This is the back of a toy transmitter's case, and it houses the batteries. Datum: seam z 0, positive backwards; centreline x 0; y upward.

The front half has screw posts ending at the seam at (±40, 28) and (±27, 126), for 2.2 x 6.5 mm screws, and a 1.5 mm lip inside the seam. Its feet stand at x ±30, y 1.3. The case must lean back 18° and stay up when tilted 10° further.

Four AA cells, up to 14.5 x 50.5 mm, lie across at 14.7 mm pitch around y 59.5. Their contacts, 0.5 mm thick and 14.5 mm high, face each other 55.3 mm apart; two are 10.4 mm wide and three 25.1 mm, with 3.5 mm tags below. A 61 x 69 x 1.6 mm door centred at y 63 has two 8 mm tongues at x ±16 and a 2.2 x 8 mm screw at y 92.4, whose head lies sunk in a 6.9 mm boss that stands 1.9 mm out from the door's underside.

An 11 mm antenna neck and 10 mm buttons at x ±49.3 cross the seam. 100,000 a year.

The cell bay hangs inside the shell as part of the same ABS moulding, so the batteries need no separate tray. Its walls are 1.6 mm, with corners rounded 0.8 mm inside and 2.4 mm outside to keep the thickness even. The contacts bear on ribs that stand clear of those radii, and slots in the floor let their tags through.

Two hollow heels reach 41 mm behind the seam. Their soles slope at 18°, so they lie flat on the table and give the case its long base.

The screw posts are sunk from behind to a 1.6 mm floor. A short 6.5 mm screw then still has 4.9 mm in the front shell's post.

The door lies in a rebate with 0.2 mm clearance. Its tongue windows widen by 3° a side so the core and cavity can shut there. A scoop 12 mm wide lets a fingernail under the upper edge.

The model, in CadQuery:

```python
"""Rear shell."""

import math
import cadquery as cq

SIDES = (1, -1)
SHUT_OFF = math.tan(math.radians(3))  # the lean of a window's edge, where one half of a mould shuts on the other
TX_LEAN = 18
SHELL_RIM = [(0, 3), (20, 3), (38, 3.4), (49, 4.6), (55, 9), (58, 16), (62.5, 31), (66, 48), (68.6, 66), (70.3, 85), (70.7, 104), (70.7, 120),
             (69.3, 129), (63, 134), (50, 136.3), (34, 137.8), (17, 138.6), (0, 138.8)]
SHELL_FLAT = [(0, 15), (16, 15), (30, 15.4), (37, 16.5), (40, 19.5), (41.3, 24), (43.5, 35), (46, 50), (48.5, 66), (50.5, 85), (51.5, 102), (51.5, 113),
              (50.5, 119), (47, 122), (40, 123.5), (28, 124.5), (14, 125), (0, 125)]
SHELL_ROUNDING = [(0, 0), (0.025, 0.22), (0.07, 0.44), (0.16, 0.64), (0.3, 0.8), (0.5, 0.915), (0.74, 0.977), (1, 1)]  # share of the way in, and up
SHELL_PATCHES = (0, 2, 5, 8, 11, 14, 17)  # the rim's points at which one patch of the skin ends
REAR_H, REAR_SLOPE = 30, 0.3
SHELL_WALL = 2.1
LIP_H, LIP_END = 1.5, 118
REAR_POD = ((42, 62), (60, 65), (80, 68), (80, 116), (42, 117.5))
POD_RISE = 1.5
SHOULDER = [(28, 125), (60, 121), (80, 120), (80, 150), (25, 150)]
SHOULDER_DROP = 1
SPINE = [(0, 83), (13.6, 96), (19.8, 139.3), (11, 142.6)]
SPINE_TOP = 141.2
SPINE_ROOF = 7
GRIP_GROOVES = [(22, 45.5), (30.3, 47), (38.5, 48), (46.8, 49), (55, 50)]  # y, inner end
SIDE_GROOVES = [(y, 68.2) for y in (76, 84.5, 93, 101.5, 110)]
GRIP_GROOVE_W, GRIP_GROOVE_DEPTH = 3.6, 0.7
FOOT_X, FOOT_W, FOOT_Y = 30, 9, 1.3
HEEL_Z, HEEL_TIP = 41, 5  # with its cells in, it stands a tilt of 12 degrees backward
BUTTON_X = 49.3
BUTTON_D = 10
ANTENNA = [(7.5, 137.3), (7.5, 138.65), (5.5, 138.8), (5.5, 141.3), (6.3, 141.35), (6.5, 141.9), (10, 142), (10.4, 142.4), (10.2, 143.8), (6.6, 146), (5.7, 146.4), (5.7, 147),
           (6.2, 147.4), (6.1, 157.5), (4.9, 161.5), (4.5, 174.2), (4, 174.8), (4, 175.2), (4.45, 175.8), (4.45, 177.2), (4, 177.8), (4, 178.2), (4.4, 178.8), (4.3, 184)]
SHELL_SCREWS = [(s * x, y) for x, y in ((40, 28), (27, 126)) for s in SIDES]
TX_PILOT = 1.75
TX_CLEAR = 2.5
TX_BOSS_D = 4.4
POST_FLOOR = 1.6
AA_D, AA_L = 14.3, 50.3  # IEC R6
BAY_Y, CELL_PITCH, CELL_Z = 59.5, 14.7, 20.8  # four cells across the back
CELL_ROWS = [BAY_Y + (k - 1.5) * CELL_PITCH for k in range(4)]
CONTACT_T = 0.5
CONTACT_W = 10.4
TAG_W = 3.5
LINK_W = CELL_PITCH + CONTACT_W
CONTACT_PLAY = 0.2
PIP_H = 0.8
SPRING_FITTED = 4.2
CONTACT_X = (AA_L + SPRING_FITTED + PIP_H) / 2
CONTACT_BACK = CONTACT_X + CONTACT_T + 0.05
BAY_FLOOR_Z, BAY_WALL = CELL_Z - AA_D / 2 - 0.05, 1.6
BAY_R = BAY_WALL / 2  # in the bay's corners; it runs on behind the contacts, which bear on ribs
BAY = (2 * (CONTACT_BACK + BAY_R + 0.1), 4 * CELL_PITCH + 0.2)
DOOR, DOOR_Y, DOOR_T = (61, 69), 63, 1.6
DOOR_SCREW_Y, DOOR_TONGUE_X = 92.4, 16
DOOR_WELL_DEPTH = 1.9
DOOR_SCREW_L = 8
SCOOP_W, SCOOP_L, SCOOP_DEPTH = 12, 5, 2.6  # lets a fingernail under the door's edge


def whole(half):
    """Both sides of an outline that is given for x >= 0."""
    return [*half, *[(-x, y) for x, y in reversed(half) if x]]


def paired(solids):
    return [*solids, *[solid.mirror("YZ") for solid in solids]]


def together(*parts):
    """Solids, lists of solids and workplanes, gathered on one workplane."""
    gathered = cq.Workplane()
    for part in parts:
        gathered.add(part)
    return gathered


def post(x, y, z0, z1, d0, d1):
    return cq.Solid.makeCone(d0 / 2, d1 / 2, z1 - z0, cq.Vector(x, y, z0), cq.Vector(0, 0, 1))


def polygon(points):
    return cq.Wire.makePolygon([cq.Vector(p) for p in points], close=True)


def outline(points, radius):
    """A face from its corners, with the corners rounded."""
    face = cq.Face.makeFromWires(polygon(points))
    return face.fillet2D(radius, face.Vertices())


def oblong(w, h, x, y, radius=0):
    """A rectangular face about (x, y)."""
    face = cq.Face.makePlane(h, w, cq.Vector(x, y, 0), cq.Vector(0, 0, 1))
    return face.fillet2D(radius, face.Vertices()) if radius else face


def drafted(face, z0, z1, draft=1.0):
    """The face at z0, drawn out to z1 and narrowing on the way."""
    if z1 < z0:
        return drafted(face, -z0, -z1, draft).mirror("XY")
    return cq.Solid.extrudeLinear(face.translate(cq.Vector(0, 0, z0)), cq.Vector(0, 0, z1 - z0), draft)


def stepped(points, levels):
    """An outline that moves in or out from level to level; levels: (z, grown by)."""
    corners = [cq.Vector(p) for p in points]
    normals = [(b - a).normalized().cross(cq.Vector(0, 0, 1)) for a, b in zip(corners, corners[1:] + corners[:1])]
    mitres = [(normals[k - 1] + n) * (1 / (1 + normals[k - 1].dot(n))) for k, n in enumerate(normals)]
    return cq.Solid.makeLoft([polygon([p + m * grow + cq.Vector(0, 0, z) for p, m in zip(corners, mitres)]) for z, grow in levels], True)


def block(x, y, z):
    return cq.Solid.makeBox(x[1] - x[0], y[1] - y[0], z[1] - z[0], cq.Vector(x[0], y[0], z[0]))


def wedge(*levels):
    """A block through two or more rectangles (x0, x1, y0, y1, z)."""
    return cq.Solid.makeLoft([polygon([(a, c, z), (b, c, z), (b, d, z), (a, d, z)]) for a, b, c, d, z in levels], True)


def rim_points(grow):
    rim = [cq.Vector(p) for p in whole(SHELL_RIM)]
    return [p + (rim[(k + 1) % len(rim)] - rim[k - 1]).normalized().cross(cq.Vector(0, 0, 1)) * grow for k, p in enumerate(rim)]


def ring(points):
    """A closed smooth curve, paced like the rim so that all levels of a shell line up."""
    rim = rim_points(0)
    pace = [0]
    for a, b in zip(rim, rim[1:] + rim[:1]):
        pace.append(pace[-1] + (b - a).Length ** 0.7)
    ways = [(points[(k + 1) % len(points)] - points[k - 1]) * (1 / (pace[k + 1] - (pace[k - 1] if k else pace[-2] - pace[-1]))) for k in range(len(points))]
    breaks = [*SHELL_PATCHES, *[len(points) - k for k in SHELL_PATCHES[-2::-1]]]
    points, ways = points + points[:1], ways + ways[:1]
    return cq.Wire.assembleEdges([cq.Edge.makeSpline(points[a:b + 1], tangents=[ways[a], ways[b]], parameters=pace[a:b + 1], scale=False)
                                  for a, b in zip(breaks, breaks[1:])])


def rake(slope, y, z):
    """How far a shell's lower end has drawn back at z from the seam."""
    return slope * z * max(0, 1 - y / 45)


def seam_step(grow, depth):
    """What lies inside the rim, to a depth behind the seam; along the foot it leans with the rear shell's wall."""
    return cq.Solid.makeLoft([ring([p + cq.Vector(0, rake(REAR_SLOPE, y, z), z) for p, (_, y) in zip(rim_points(grow), whole(SHELL_RIM))]) for z in (0, depth)], True)


def shell_body(height, grow=0, slope=0):
    """The rounded form of a shell, grown or shrunk all round; slope rakes its lower end so that it leans back on its feet."""
    levels = []
    for way_in, way_up in SHELL_ROUNDING:
        z = way_up * (height + grow)
        levels.append(ring([p + (cq.Vector(q) - p) * way_in + cq.Vector(0, rake(slope, y, way_up * height), z)
                            for p, q, (_, y) in zip(rim_points(grow), whole(SHELL_FLAT), whole(SHELL_RIM))]))
    return cq.Solid.makeLoft(levels)


def groove_tool(y, x):
    """A finger groove's outline from x outward, widening away from the seam."""
    inner, outer = x - 0.6, 80.3
    return drafted(oblong(outer - inner, GRIP_GROOVE_W + 0.6, (inner + outer) / 2, y, 1.7), 34, 2.6)


def spine(ridge, inset=0):
    """The raised keel that carries the antenna; with an inset, the keel's hollow."""
    top, tip = SPINE_TOP - inset, SPINE[0][1]
    keel = (
        cq.Workplane("YZ", origin=(-25, 0, 0))
        .polyline([(tip, 0), (top, 0), (top - 1.2, ridge), (tip + 12, ridge), (tip, ridge - 4.6)])
        .close()
        .extrude(50)
        .edges("|X").edges(">Z").edges(">Y")
        .fillet(6 - inset)
        .intersect(stepped(whole(SPINE), [(-0.1, -inset), (ridge - 5, -inset - 1.2), (ridge + 1, -inset - (1.6 if inset else 3.4))]))
    )
    if not inset:
        fall = 25 * math.tan(math.radians(SPINE_ROOF))
        roof = (
            cq.Workplane("XZ")
            .polyline([(-25, -1), (25, -1), (25, ridge - fall - 0.05), (0, ridge - 0.05), (-25, ridge - fall - 0.05)])
            .close()
            .extrude(-150)
        )
        keel = keel.intersect(roof)
    return keel


def shell_skin(height, slope, pod_plan):
    """What both shells share outside: stick pods that wrap round the flanks, dropped shoulders and finger grooves."""
    def body(grow):
        return shell_body(height, grow, slope)

    def grooves(places, floor):
        tools = cq.Compound.makeCompound([groove_tool(y, x) for y, x in places])
        return cq.Workplane(obj=tools).cut(body(floor))

    pod = (
        cq.Workplane(obj=body(POD_RISE))
        .intersect(stepped(pod_plan, [(0, 0.9), (height - 0.6, 0.4), (height + 2, -1.8)]))
        .cut(grooves(SIDE_GROOVES, POD_RISE - GRIP_GROOVE_DEPTH))
    )
    shoulder = cq.Workplane(obj=drafted(outline(SHOULDER, 2), height + 2, -1)).cut(body(-SHOULDER_DROP))
    hollows = [*shoulder.solids().vals(), *grooves(GRIP_GROOVES, -GRIP_GROOVE_DEPTH).solids().vals()]
    return (
        cq.Workplane(obj=body(0))
        .cut(together(paired(hollows)))
        .union(together(paired(pod.solids().vals())))
    )


def seam_openings():
    """Half of each lies in either shell: the antenna's neck and the shoulder buttons."""
    def along_y(y):
        return cq.Workplane(cq.Plane(origin=(0, y, 0), xDir=(0, 0, -1), normal=(0, 1, 0)))

    neck = along_y(135).circle(ANTENNA[2][0] + 0.1).extrude(10)
    buttons = along_y(130).pushPoints([(0, s * BUTTON_X) for s in SIDES]).circle(BUTTON_D / 2 + 0.35).extrude(10)
    return together(neck, buttons)


def contact_places():
    """side, middle y and width of each cell contact, seen from behind."""
    return [(1, CELL_ROWS[0], CONTACT_W), (1, CELL_ROWS[3], CONTACT_W), (1, BAY_Y, LINK_W), (-1, BAY_Y - CELL_PITCH, LINK_W), (-1, BAY_Y + CELL_PITCH, LINK_W)]


def tongue_window(x):
    """Lets a tongue of the door hook under the back wall."""
    edge, top = DOOR_Y - DOOR[1] / 2, REAR_H - SHELL_WALL

    def level(z):
        lean = (top - z) * SHUT_OFF
        return x - 4.25 - lean, x + 4.25 + lean, edge - 2.8 - lean, edge + 1.9 + lean, z

    return wedge(level(-1), level(top))


def contact_guides():
    """Lipped ribs that take the edges of the contacts, and a plain rib behind each cell's pole."""
    spans = {(side, round(y + s * (w / 2 + 1.15), 2)) for side, y, w in contact_places() for s in SIDES}
    ribs = [*[(side, y, CONTACT_X - CONTACT_PLAY - 1.05, 2.2) for side, y in sorted(spans)], *[(side, y, CONTACT_X, 0.6) for side in SIDES for y in CELL_ROWS]]
    guides = []
    for side, y, face, half in ribs:
        x0, x1 = sorted((side * face, side * (BAY[0] / 2 + 0.5)))
        guides.append(wedge((x0, x1, y - half, y + half, BAY_FLOOR_Z - 0.5), (x0 + 0.1, x1 - 0.1, y - half + 0.1, y + half - 0.1, BAY_FLOOR_Z + 9)))
    return guides


def tag_slots():
    return [block(sorted((side * (CONTACT_X - 0.7), side * CONTACT_BACK)), (y - TAG_W / 2 - 0.3, y + TAG_W / 2 + 0.3), (-1, BAY_FLOOR_Z)) for side, y, _ in contact_places()]


def heel(wall=0):
    """A foot runs on along the floor as a heel, on which the transmitter leans; with a wall, the heel's hollow."""
    w, top = FOOT_W / 2 - wall, HEEL_Z - wall
    sole = FOOT_Y + top * math.tan(math.radians(TX_LEAN))
    spur = wedge((FOOT_X - w, FOOT_X + w, FOOT_Y + 1.4 * wall, 40 - wall, 0), (FOOT_X - w + 0.6, FOOT_X + w - 0.6, sole + wall, sole + HEEL_TIP - 0.3 * wall, top))
    return cq.Workplane(obj=spur).faces(">Z").edges().fillet(0.4 if wall else 1.5).solids().vals()


def nail_scoop(wall=0):
    edge, w = DOOR_Y + DOOR[1] / 2, SCOOP_W / 2 + wall
    top = REAR_H - 1 if wall else REAR_H + 0.1
    return wedge((0.7 - w, w - 0.7, edge - 1.6 - wall, edge + 1.2 + wall, REAR_H - SCOOP_DEPTH - wall), (-w, w, edge - 1.7 - wall, edge + SCOOP_L + wall, top))


def door_outline(grow=0):
    return oblong(DOOR[0] + 2 * grow, DOOR[1] + 2 * grow, 0, DOOR_Y, 2 + grow)


def bay_outline(grow):
    return oblong(BAY[0] + 2 * grow, BAY[1] + 2 * grow, 0, BAY_Y)


def bay_tub():
    """The cell bay from outside: it hangs by a radius from the door's rebate, which slopes out into the back wall."""
    seat = REAR_H - DOOR_T
    tub = (
        cq.Workplane(obj=drafted(bay_outline(BAY_WALL + 0.3), seat, BAY_FLOOR_Z - BAY_WALL))
        .edges("not >Z")
        .fillet(BAY_R + BAY_WALL)
        .union(drafted(door_outline(2.8), REAR_H - SHELL_WALL + 0.1, seat - 1.5, 45))
    )
    underside = sorted(tub.faces("|Z").vals(), key=lambda face: face.Center().z)[1]
    return tub.newObject(underside.innerWires()[0].Edges()).fillet(BAY_R)


def bay_hollow():
    """The room for the cells, with its corners rounded, less the ribs between the cells and round the contacts."""
    ribs = [drafted(oblong(40, 1.4, 0, BAY_Y + k * CELL_PITCH), BAY_FLOOR_Z - 0.5, BAY_FLOOR_Z + 3.5) for k in (-1, 0, 1)]
    return (
        cq.Workplane(obj=drafted(bay_outline(0.16), REAR_H - DOOR_T + 0.1, BAY_FLOOR_Z, 0.6))
        .edges("not >Z")
        .fillet(BAY_R)
        .cut(together(ribs, contact_guides()))
    )


def make_rear_shell():
    """Built with its back upward."""
    # everything behind the seam
    seat, edge = REAR_H - DOOR_T, DOOR_Y - DOOR[1] / 2
    well_floor = seat - DOOR_WELL_DEPTH
    posts = cq.Compound.makeCompound([post(x, y, 0, REAR_H, 7.4, 8.2) for x, y in SHELL_SCREWS if x > 0])
    posts = cq.Workplane(obj=posts).intersect(shell_body(REAR_H, -1.4, REAR_SLOPE))
    rebate = cq.Workplane(obj=seam_step(-0.95, LIP_H + 0.2)).intersect(block((-80, 80), (0, LIP_END + 0.3), (-5, 5)))
    shell = (
        shell_skin(REAR_H, REAR_SLOPE, REAR_POD)
        .union(together(spine(REAR_H - 4), paired(heel())))
        .cut(shell_body(REAR_H, -SHELL_WALL, REAR_SLOPE))
        .cut(together(spine(REAR_H - 6.5, SHELL_WALL), rebate, paired(heel(SHELL_WALL))))
    )

    # cell bay, with the door's rebate round it
    shell = shell.union(together(
        bay_tub(),
        drafted(oblong(10.6, 8, 0, DOOR_SCREW_Y + 1.4), seat, well_floor - 1.5),
        post(0, DOOR_SCREW_Y, well_floor - 8.5, seat, TX_BOSS_D, TX_BOSS_D + 0.25),
        nail_scoop(1.5),
        paired(posts.solids().vals()),
    ))
    shell = shell.cut(together(
        drafted(door_outline(0.2), seat, REAR_H + 1, 0),
        drafted(oblong(7.6, 8, 0, DOOR_SCREW_Y - 0.2), seat + 0.1, well_floor),
        bay_hollow(),
        nail_scoop(),
    ))
    shell = shell.cut(together(
        [block(sorted((side * (CONTACT_X - CONTACT_PLAY), side * CONTACT_BACK)), (y - w / 2 - CONTACT_PLAY, y + w / 2 + CONTACT_PLAY), (BAY_FLOOR_Z, seat))
         for side, y, w in contact_places()]
    ))
    shell = shell.cut(together(
        tag_slots(),
        paired([tongue_window(DOOR_TONGUE_X), block((DOOR_TONGUE_X - 4.25, DOOR_TONGUE_X + 4.25), (edge - 0.2, edge + 1.9), (seat - 1, REAR_H))]),
    ))
    shell = (
        shell.copyWorkplane(cq.Workplane("XY", origin=(0, DOOR_SCREW_Y, well_floor)))
        .pushPoints([(0, 0)])
        .cskHole(TX_PILOT, TX_PILOT + 0.6, 82, DOOR_SCREW_L - 0.8)
    )

    # the screws sit deep in the posts
    screw_hole = (
        cq.Workplane("XZ")
        .polyline([(0, -1), (TX_CLEAR / 2, -1), (TX_CLEAR / 2, POST_FLOOR), (2.4, POST_FLOOR), (2.8, REAR_H + 2), (0, REAR_H + 2)])
        .close()
        .revolve(360, (0, 0, 0), (0, 1, 0))
        .val()
    )
    shell = shell.cut(together([screw_hole.translate(cq.Vector(x, y, 0)) for x, y in SHELL_SCREWS]))
    return shell.cut(seam_openings())


result = make_rear_shell()
```
